A pendulum on a stretched metal band damps a satellite's wobble. This frame holds the band upright above a deck. One is needed a year.

From the band's axis and the deck's surface:
- Band: ends at heights 0 and 80, led in two tubes of 4 mm outside diameter, one from each end toward the middle. Tension 12 N.
- Pendulum: 0.2 kg, hub 20 mm across and 16 high at height 40. Its arms reach forward, 18° to each side, and swing 6° more. A screw in the hub is reached from the side.
- Deck: two M4 inserts, 45 and 61 mm behind the axis.
- Launch: 20 g along the band, so at most 39 N here; the pendulum's far end is held down meanwhile.
- The two tubes must stay in line. The pendulum's far end swings between fixed magnets, so no magnetic metal may be used here.

The band needs two points in line and free space in front and at the sides. A flat C does that, so I laser-cut it from 9.53 mm 6061-T6 plate and drill it from its edges.

Two jaws, each 10 mm thick, leave 60 mm between them. The upright stands 23 mm behind the axis, 13 clear of the hub, and the hub's screw can be reached from the side. One 4.1 mm hole runs through both jaws in a single drilling, which puts the tubes' seats in line. The tubes have 0.1 mm of play there and could lean by 0.6°, so they are glued in. They reach into the hub, which must be in place first. Its bore is 2.5 mm and theirs 2.6, so one straight 2.5 mm rod through all three keeps each tube within 0.2° of the rod until the glue has set.

The lower jaw runs back as a foot to both inserts. At the nearer 4.5 mm hole, 5 mm of the plate's thickness remain. There 39 N × 45 mm = 1.8 N m gives 21 MPa, against a yield of 240. The band's 12 N adds almost nothing. The jaws' inner corners have 5 mm radii.

The model, in OpenSCAD:

```openscad
// Damper frame.

$fn = 96;

GAUGE_SLAB = 9.53;
CLEAR_4 = 4.5;  // clearance hole for M4
DAMPER_HIGH = 80;
JAW = 10;
GUIDE_TUBE_D = 4;
DAMPER_FEET = [-61, -45];

heel = DAMPER_FEET[0] - 8;
eps = 0.01;

function unit(a) = [cos(a), sin(a)];

// A square corner rounded to radius r, its arc running from angle a to angle b.
function rounded(corner, r, a, b) =
    let (centre = corner - r * (unit(a) + unit(b)), steps = $fn / 4)
    [for (i = [0 : steps]) centre + r * unit(a + (b - a) * i / steps)];

module outline() {
    polygon(concat(
        [[heel, 0], [10, 0], [10, JAW]],
        rounded([-23, JAW], 5, 270, 180),
        rounded([-23, DAMPER_HIGH - JAW], 5, 180, 90),
        [[10, DAMPER_HIGH - JAW], [10, DAMPER_HIGH]],
        rounded([-35, DAMPER_HIGH], 8, 90, 180),
        rounded([-35, JAW], 3, 0, -90),
        [[heel, JAW]]
    ));
}

// Holes down from z = depth to the underside of the frame.
module holes(places, d, depth) {
    for (x = places)
        translate([x, 0, -eps])
            cylinder(d = d, h = depth + 2 * eps);
}

difference() {
    rotate([90, 0, 0])
        linear_extrude(GAUGE_SLAB, center = true)
            outline();
    holes(DAMPER_FEET, CLEAR_4, JAW);
    holes([0], GUIDE_TUBE_D + 0.1, DAMPER_HIGH);
}
```
